This frame is a SCARA robot's outer arm. Datum: elbow axis, table level. Tool shaft: x −450.

- Elbow reducer: Ø142 ring on z 311, twelve M5 on Ø132; its Ø110 output passes down. Inner arm: top z 294, 297 past R113; lug past R89, z 302, stops an M12 screw at x −98.
- Spline nut: flange Ø86 on z 309, body Ø66, six M5 on Ø75.
- Screw-nut plate, z 374: Ø6 dowels (−395, ±49.5), M5 at x −408, −382. Coaxial with spline nut.
- Drive plates, M5 at ±22, ±48 about: x −332.9, z 374; x −200.4, z 359. Belt, z 322.5–347.5: R43.3 at the shaft, R29.3 at x −200.4. The pulley there has flanges of R30.3, reaches down to z 320.5 and slides ±5 along x with its plate.
- Panel: M5 (−249, ±48), z 359.
- Cover on z 374, inside radius 89.5 (elbow), 72 (nose): M3 (−497, ±47), (−190, ±84), (60, ±60).
- Lower cover, z 289: M3 (−472, ±30), (−403, ±33).
- Earths: M4 (−120, ±60), z 374.

315 N at the shaft, 250 N m at the elbow. 400 yearly.

Every gram here is swung by both arm joints, so the frame is an open tub in aluminium A356. Sand casting over one core suits 400 a year and gives bosses and ribs at no extra cost; walls and floor are about 6 mm, with 1.5° of draft.

The bosses stand against the side walls, which leaves the middle free for the belt. Those under the x −200.4 plate and the panel are milled down to z 359. A track is milled 3 mm clear of the belt's back. Two low ribs stiffen the floor near the elbow.

The spline nut's seat is 20 mm thick. Its bore and the dowel holes are finished in one set-up, which puts both nuts on one axis.

At the elbow a Ø142 recess, 8 deep, locates the reducer. The shaft's load bends it by 315 × 0.45 = 142 N m. The stop screw has a boss of its own, since the elbow's peak puts 250 / 0.098 = 2.6 kN on it.

The model, in CadQuery:

```python
"""Frame."""

import math
import cadquery as cq

ARM_2 = 450
PITCH = {3: 0.5, 4: 0.7, 5: 0.8, 6: 1, 8: 1.25, 10: 1.5, 12: 1.75}  # ISO 261 coarse threads
LEAD_IN = 0.5


class Holes:
    """Like holes from one face. Depth is signed along the axis; at holds (x, y)."""

    def __init__(self, name, kind, d, at, face, depth):
        self.name = name
        self.kind = kind  # ream, spot face, tap, tap through
        self.d = d
        self.at = at
        self.face = face
        self.depth = depth

    @property
    def pitch(self):
        return PITCH[self.d]

    @property
    def core(self):
        return round(self.d - (0.2 if self.kind == "ream" else self.pitch) + 0.001, 1)

    @property
    def drilled(self):
        return abs(self.depth) + (2.5 * self.pitch if self.kind == "tap" else 1 if self.kind == "ream" else 0)


def polar(r, angle, x=0):
    return (x + r * math.cos(math.radians(angle)), r * math.sin(math.radians(angle)))


def ring(circle, count, start=0, x=0):
    return [polar(circle / 2, start + 360 * k / count, x) for k in range(count)]


def both(*points):
    return [(x, side * y) for x, y in points for side in (-1, 1)]


def slope(angle):
    return math.tan(math.radians(angle))


GEAR_D = 142
GEAR_CIRCLE = 132
GEAR_SCREWS = 12
GEAR_RING_T = 24
GEAR_LENGTH = 44
OUTPUT_D = 110
OUTPUT_PILOT = 3
STOP_SCREW, STOP_HEAD, STOP_SINK, STOP_PAD = (12, 25), (18, 12), 3.5, (26, 8)  # diameter and length
ELBOW_FACE = 294
ELBOW_OUT = ELBOW_FACE - OUTPUT_PILOT
ELBOW_Z = ELBOW_OUT + GEAR_LENGTH  # the reducer's input face
ELBOW_SEAT = ELBOW_Z - GEAR_RING_T  # its outer ring lies on the frame here


class Profile:
    """A timing belt's teeth: the pitch line's height over the pulley, the belt's back, and the pulley's groove."""

    def __init__(self, name, pitch, line, back, depth, groove_r, tip_r):
        self.name = name
        self.pitch = pitch
        self.line = line
        self.back = back
        self.depth = depth
        self.groove_r = groove_r
        self.tip_r = tip_r


FINE, COARSE = Profile("5GT", 5, 0.57, 1.5, 2, 1.5, 0.5), Profile("8YU", 8, 0.69, 2, 3.1, 2.4, 0.8)


class Pulley:
    def __init__(self, profile, teeth):
        self.profile = profile
        self.teeth = teeth

    @property
    def pitch_r(self):
        return self.teeth * self.profile.pitch / 2 / math.pi

    @property
    def r(self):
        return round(self.pitch_r - self.profile.line, 2)

    @property
    def back_r(self):
        return self.r + self.profile.back


class Belt:
    """A belt from a wheel on the quill to a pinion; z is its lower edge."""

    def __init__(self, wheel, pinion, length, width, z):
        self.wheel = wheel
        self.pinion = pinion
        self.length = length
        self.width = width
        self.z = z

    @property
    def centres(self):
        large, small = self.wheel.pitch_r, self.pinion.pitch_r
        free = self.length - math.pi * (large + small)
        return round((free + math.sqrt(free**2 - 8 * (large - small) ** 2)) / 4, 1)


LIFT_BELT = Belt(Pulley(FINE, 45), Pulley(FINE, 20), 400, 15, 350)
ROLL_BELT = Belt(Pulley(COARSE, 33), Pulley(COARSE, 22), 720, 25, 322.5)
LIFT_X, ROLL_X = LIFT_BELT.centres - ARM_2, ROLL_BELT.centres - ARM_2
PINION_FLANGE = 3
FRAME_TOP, FRAME_FLANGE_T, FRAME_BOTTOM, FRAME_WALL, FRAME_DRAFT = 374, 7, 313, 6, 1.5
FRAME_R, FRAME_HALF, FRAME_NOSE_R, KNEE_X = 83, 74, 55.5, -200
FRAME_FLOOR, FRAME_BOSS_Z = FRAME_BOTTOM + FRAME_WALL, 297
CHIN_X, CHIN_Z, NOTCH_X, BEVEL = -368, 303, -252, 10
NOSE_Z, NOSE_BEVEL_Z, NOSE_FACE_R, NOSE_TAB_X, NOSE_TAB_HALF = 289, 300, 42, -397, 38
BLISTER_X, BLISTER_R, BLISTER_Z = -238, 19, 301
FRAME_LUG, FRAME_LUG_Z, FRAME_STOP_R, FRAME_STOP_Z = (-115, -78, 32), 304, 98, 334  # the boss of the elbow's stop: from x, to x, width
FRAME_RIBS, BOSS_R = (-150, -82), 6.5
FRAME_RIB = [(8, FRAME_FLOOR - 1), (8, FRAME_FLOOR - 0.1), (3.2, FRAME_FLOOR - 0.1), (2.5, 340)]  # half widths and heights
NUT_SEAT, NUT_WELL_R, FRAME_BORE, FRAME_EARTHS = 309, 44, OUTPUT_D + 2, both((-120, 60))
DECK_Z, DECK, DECK_STOCK = 359, (-272, -152, 118, 11), 2.5  # the low bosses' milled level: from x, to x, width, corner
BELT_ROOM, PINION_FLOOR = 3, FRAME_FLOOR - 1  # milled round the roll belt and under its pinion
SLIDE_X = 22
SLIDE_Y = 48
SLIDE_TRAVEL = 10
SLIDE_SCREWS = both((-SLIDE_X, SLIDE_Y), (SLIDE_X, SLIDE_Y))
NUT_BODY = 66
NUT_CIRCLE = 75
NUT_PLATE_SCREWS = both((42, 49.5), (68, 49.5))
NUT_PLATE_DOWELS, DOWEL, DOWEL_SUNK = both((55, 49.5)), (6, 20), 12  # ISO 2338 m6 in the frame's H7 holes: they put the screw nut on the spline nut's axis, and take its side load
COVER_T = 3
RIM_R = 92.5
RIM_NOSE_R = 75
RIM_SCREWS = both(polar(66.5, 135, -ARM_2), (KNEE_X + 10, 84), polar(84.5, 45))
USER_FOOT_SCREWS = both((-249, SLIDE_Y))
LOW_COVER_SCREWS = both(polar(37.5, 126), (47, 33))


def shifted(points, origins):
    return [(x + a, y + b) for a, b in origins for x, y in points]


def at_quill(points):
    return shifted(points, [(-ARM_2, 0)])


FRAME_GEAR_TAPS = Holes("reducer threads", "tap through", 5, ring(GEAR_CIRCLE, GEAR_SCREWS), FRAME_BOSS_Z, ELBOW_SEAT - FRAME_BOSS_Z)
FRAME_NUT_TAPS = Holes("spline nut threads", "tap through", 5, ring(NUT_CIRCLE, 6, 30, -ARM_2), NOSE_Z, NUT_SEAT - NOSE_Z)
FRAME_BOSS_TAPS = Holes("motor plate and nut plate threads", "tap", 5, shifted(SLIDE_SCREWS, [(LIFT_X, 0)]) + at_quill(NUT_PLATE_SCREWS), FRAME_TOP, -15)
FRAME_DOWEL_HOLES = Holes("nut plate dowel holes", "ream", DOWEL[0], at_quill(NUT_PLATE_DOWELS), FRAME_TOP, -DOWEL_SUNK)
FRAME_DECK_TAPS = Holes("gearhead plate and user panel threads", "tap", 5, shifted(SLIDE_SCREWS, [(ROLL_X, 0)]) + USER_FOOT_SCREWS, DECK_Z, -15)
FRAME_EARTH_TAPS = Holes("earth threads", "tap", 4, FRAME_EARTHS, FRAME_TOP, -11)
FRAME_RIM_TAPS = Holes("cover threads", "tap through", 3, RIM_SCREWS, FRAME_TOP, -FRAME_FLANGE_T - 1)
FRAME_LOW_TAPS = Holes("lower cover threads", "tap", 3, at_quill(LOW_COVER_SCREWS), NOSE_Z, 7)
FRAME_STOP_SINK = Holes("seat of the stop's head", "spot face", STOP_HEAD[0] + 0.2, [(-FRAME_STOP_R, 0)], FRAME_LUG_Z, STOP_SINK)
FRAME_STOP_TAP = Holes("stop thread", "tap through", STOP_SCREW[0], FRAME_STOP_SINK.at, FRAME_LUG_Z + STOP_SINK, FRAME_STOP_Z - FRAME_LUG_Z - STOP_SINK)


def bore(part, d, z0, z1, x=0):
    return part.cut(cq.Workplane(origin=(x, 0, z0)).circle(d / 2).extrude(z1 - z0))


def lead_ins(part, d, mouth, way, at):
    for x, y in at:
        part = part.cut(cq.Workplane(obj=cq.Solid.makeCone(d / 2 + LEAD_IN, d / 2, LEAD_IN, cq.Vector(x, y, mouth), cq.Vector(0, 0, way))))
    return part


def seat(part, d, mouth, floor, x=0):
    """A bore with a lead-in at its mouth."""
    return lead_ins(bore(part, d, mouth, floor, x), d, mouth, math.copysign(1, floor - mouth), [(x, 0)])


def drill(part, *sets):
    for holes in sets:
        part = part.cut(cq.Workplane(origin=(0, 0, holes.face)).pushPoints(holes.at).circle(holes.d / 2).extrude(holes.depth))
        if holes.kind in ("tap", "ream"):
            depth = math.copysign(holes.drilled, holes.depth)
            part = part.cut(cq.Workplane(origin=(0, 0, holes.face)).pushPoints(holes.at).circle(holes.core / 2).extrude(depth))
    return part


def drafted(plan, z0, z1, angle):
    """A plan at z0, drawn in by the angle on its way to z1."""
    outline = plan.val()
    drawn_in = outline.offset2D(-abs(z1 - z0) * slope(angle), "intersection")[0]
    ends = [outline.moved(cq.Location((0, 0, z0))), drawn_in.moved(cq.Location((0, 0, z1)))]
    return cq.Workplane(obj=cq.Solid.makeLoft(ends, True))


def slab(x0, x1, z0, z1):
    """A block over the frame's whole width."""
    return cq.Workplane().box(x1 - x0, 2 * FRAME_R, z1 - z0, centered=(False, True, False)).translate((x0, 0, z0))


def oblong(x0, x1, width, corner):
    return cq.Workplane(origin=((x0 + x1) / 2, 0, 0)).rect(x1 - x0 - 2 * corner, width - 2 * corner).offset2D(corner)


def round_plan(r):
    return cq.Workplane().circle(r)


def tangent_angle(r, x, y):
    """Where the line from (x, y) touches the circle of radius r about the origin, on its upper side."""
    return math.degrees(math.atan2(y, x) + math.acos(r / math.hypot(x, y)))


def hull_plan(half, nose, tail=None):
    """Round at the nose, widening to the knee, then parallel; round about the elbow, or cut off at tail."""
    x, y = polar(nose, tangent_angle(nose, KNEE_X + ARM_2, half), -ARM_2)
    end = tail or 0
    bend = math.atan2(half - y, KNEE_X - x)
    reach = 400 * math.tan(bend / 2)  # the knee's radius is 400
    knee_x, knee_y = KNEE_X - reach * math.cos(bend), half - reach * math.sin(bend)
    plan = (
        cq.Workplane()
        .moveTo(x, y)
        .threePointArc((-ARM_2 - nose, 0), (x, -y))
        .lineTo(knee_x, -knee_y)
        .tangentArcPoint((KNEE_X + reach, -half), relative=False)
        .lineTo(end, -half)
    )
    plan = plan.lineTo(end, half) if tail else plan.threePointArc((half, 0), (0, half))
    return plan.lineTo(KNEE_X + reach, half).tangentArcPoint((knee_x, knee_y), relative=False).close()


def frame_half(x, z):
    """Half the frame's width between nose and knee."""
    angle = math.radians(tangent_angle(FRAME_NOSE_R, KNEE_X + ARM_2, FRAME_HALF))
    r = FRAME_NOSE_R - (FRAME_TOP - FRAME_FLANGE_T - z) * slope(FRAME_DRAFT)
    return (r - (x + ARM_2) * math.cos(angle)) / math.sin(angle)


def bevel_corners(part, x0, x1, size):
    """Takes both lower corners off, between x0 and x1."""
    for side in (-1, 1):
        ends = [
            cq.Wire.makePolygon(
                [cq.Vector(x, side * (frame_half(x, FRAME_BOTTOM) + dy), FRAME_BOTTOM + dz) for dy, dz in ((-size - 1, -1), (2, -1), (2, size + 2))],
                close=True,
            )
            for x in (x0, x1)
        ]
        part = part.cut(cq.Workplane(obj=cq.Solid.makeLoft(ends, True)))
    return part


def frame_skin():
    under = FRAME_TOP - FRAME_FLANGE_T
    step = (under - FRAME_BOTTOM) * slope(FRAME_DRAFT)
    nose_r = FRAME_NOSE_R - step

    elbow = drafted(round_plan(FRAME_R), under, FRAME_BOSS_Z, FRAME_DRAFT).faces("<Z").edges().fillet(4)

    chin = drafted(hull_plan(FRAME_HALF - step, FRAME_NOSE_R - step, tail=-1), FRAME_BOTTOM, CHIN_Z, 45)
    chin = chin.cut(slab(CHIN_X, 0, CHIN_Z, CHIN_Z + BEVEL))

    nose = (
        cq.Workplane("XZ", origin=(-ARM_2, 0, 0))
        .polyline([(0, NOSE_Z), (NOSE_FACE_R, NOSE_Z), (nose_r, NOSE_BEVEL_Z), (nose_r + 0.4, FRAME_BOTTOM), (0, FRAME_BOTTOM)])
        .close()
        .revolve(360, (0, 0, 0), (0, 1, 0))
    )
    round_nose = slab(-2 * ARM_2, 0, FRAME_BOTTOM - FRAME_R, FRAME_BOTTOM).cut(nose)

    part = drafted(hull_plan(FRAME_HALF, FRAME_NOSE_R, tail=-1), under, NOSE_Z - 1, FRAME_DRAFT).cut(round_nose)
    part = bevel_corners(part, CHIN_X, NOTCH_X, BEVEL).union(elbow)
    gap = COVER_T + 2
    part = part.union(drafted(hull_plan(RIM_R - gap, RIM_NOSE_R - gap), FRAME_TOP, under, 3))
    flange = part.faces("|Z").filter(lambda f: abs(f.Center().z - under) < 0.1).val()
    part = part.newObject(flange.innerWires()[0].Edges()).fillet(2)

    spread = (CHIN_Z - NOSE_Z) * slope(20)
    return (
        part.union(chin)
        .union(drafted(oblong(-ARM_2 - spread, NOSE_TAB_X + spread, 2 * (NOSE_TAB_HALF + spread), 12), CHIN_Z, NOSE_Z, 20))
        .union(drafted(round_plan(BLISTER_R), FRAME_BOTTOM, BLISTER_Z, 15).translate((BLISTER_X, 0, 0)))
        .union(drafted(oblong(*FRAME_LUG, 12), FRAME_BOTTOM, FRAME_LUG_Z, 3))
    )


def frame_room():
    """The tub's inside, round its bosses and ribs."""
    grow = FRAME_FLANGE_T * slope(FRAME_DRAFT) - FRAME_WALL
    hull, nut_screws = hull_plan(FRAME_HALF + grow, FRAME_NOSE_R + grow, tail=-1), at_quill(NUT_PLATE_SCREWS)
    bosses = [(x, x, y) for x, y in [*shifted(SLIDE_SCREWS, [(LIFT_X, 0)]), *FRAME_DECK_TAPS.at, *FRAME_EARTHS]]
    bosses += [(nut_screws[0][0], nut_screws[-1][0], y) for _, y in nut_screws[:2]]

    plan = hull.extrude(-1).union(round_plan(FRAME_R + grow).extrude(-1))
    for x0, x1, y in bosses:
        boss = oblong(x0 - BOSS_R, x1 + BOSS_R, 40 + 2 * BOSS_R, BOSS_R - 0.5).extrude(-1)
        plan = plan.cut(boss.translate((0, y + math.copysign(20, y), 0)))
    outline = plan.faces(">Z").wires().val().offset2D(-5)[0].offset2D(5)[0]

    over_deck = drafted(hull, FRAME_TOP, DECK_Z + DECK_STOCK, FRAME_DRAFT).intersect(slab(DECK[0], DECK[1], 0, 2 * FRAME_TOP))

    part = drafted(cq.Workplane(obj=outline), FRAME_TOP, FRAME_FLOOR, FRAME_DRAFT).faces("<Z").edges().fillet(3)
    part = bevel_corners(part, nut_screws[-1][0], USER_FOOT_SCREWS[0][0], BEVEL + FRAME_WALL * math.sqrt(2))  # from boss to boss, a full wall behind the outer bevel
    part = part.union(over_deck)
    part = part.cut(drafted(round_plan(STOP_PAD[0] / 2 + 1), FRAME_FLOOR, FRAME_STOP_Z, 5).translate((-FRAME_STOP_R, 0, 0)))

    rib = (
        cq.Workplane("XZ")
        .polyline([(side * dx, z) for side in (1, -1) for dx, z in FRAME_RIB[::side]])
        .close()
        .extrude(FRAME_R, both=True)
        .edges("|Y")
        .edges(cq.selectors.BoxSelector((-4, -1, FRAME_FLOOR - 0.2), (4, 1, FRAME_FLOOR)))
        .fillet(3)
    )
    for x in FRAME_RIBS:
        part = part.cut(rib.translate((x, 0, 0)))
    blister = drafted(round_plan(BLISTER_R - FRAME_WALL), FRAME_FLOOR, BLISTER_Z + FRAME_WALL + 2, 15)
    return part.union(blister.translate((BLISTER_X, 0, 0)))


def belt_plan(large, small, span, x=0):
    """Two circles, the larger at x, and their tangents."""
    angle = math.degrees(math.acos((large - small) / span))
    (a, b), (c, d) = polar(large, angle, x), polar(small, angle, x + span)
    return (
        cq.Workplane()
        .moveTo(a, b)
        .threePointArc((x - large, 0), (a, -b))
        .lineTo(c, -d)
        .threePointArc((x + span + small, 0), (c, d))
        .close()
    )


PINION_ROOM_R = ROLL_BELT.pinion.r + PINION_FLANGE + SLIDE_TRAVEL / 2 + 1


def belt_way_plan():
    return belt_plan(ROLL_BELT.wheel.back_r + BELT_ROOM, ROLL_BELT.pinion.back_r + BELT_ROOM, ROLL_BELT.centres, -ARM_2)


part = frame_skin().cut(frame_room())
part = seat(part, GEAR_D, FRAME_FLOOR, ELBOW_SEAT)
part = bore(part, FRAME_BORE, FRAME_BOSS_Z, ELBOW_SEAT)
part = bore(part, 2 * NUT_WELL_R, NUT_SEAT, FRAME_TOP, -ARM_2)
part = seat(part, NUT_BODY, NUT_SEAT, NOSE_Z, -ARM_2)
for plan, floor in ((oblong(*DECK), DECK_Z), (belt_way_plan(), FRAME_FLOOR)):
    part = part.cut(plan.extrude(FRAME_TOP - floor).translate((0, 0, floor)))
part = bore(part, 2 * PINION_ROOM_R, PINION_FLOOR, FRAME_TOP, ROLL_X)
part = drill(part, FRAME_GEAR_TAPS, FRAME_NUT_TAPS, FRAME_BOSS_TAPS, FRAME_DECK_TAPS, FRAME_EARTH_TAPS, FRAME_RIM_TAPS, FRAME_LOW_TAPS)
part = drill(part, FRAME_DOWEL_HOLES, FRAME_STOP_SINK, FRAME_STOP_TAP)
part = lead_ins(part, FRAME_DOWEL_HOLES.d, FRAME_TOP, -1, FRAME_DOWEL_HOLES.at)

result = part
```
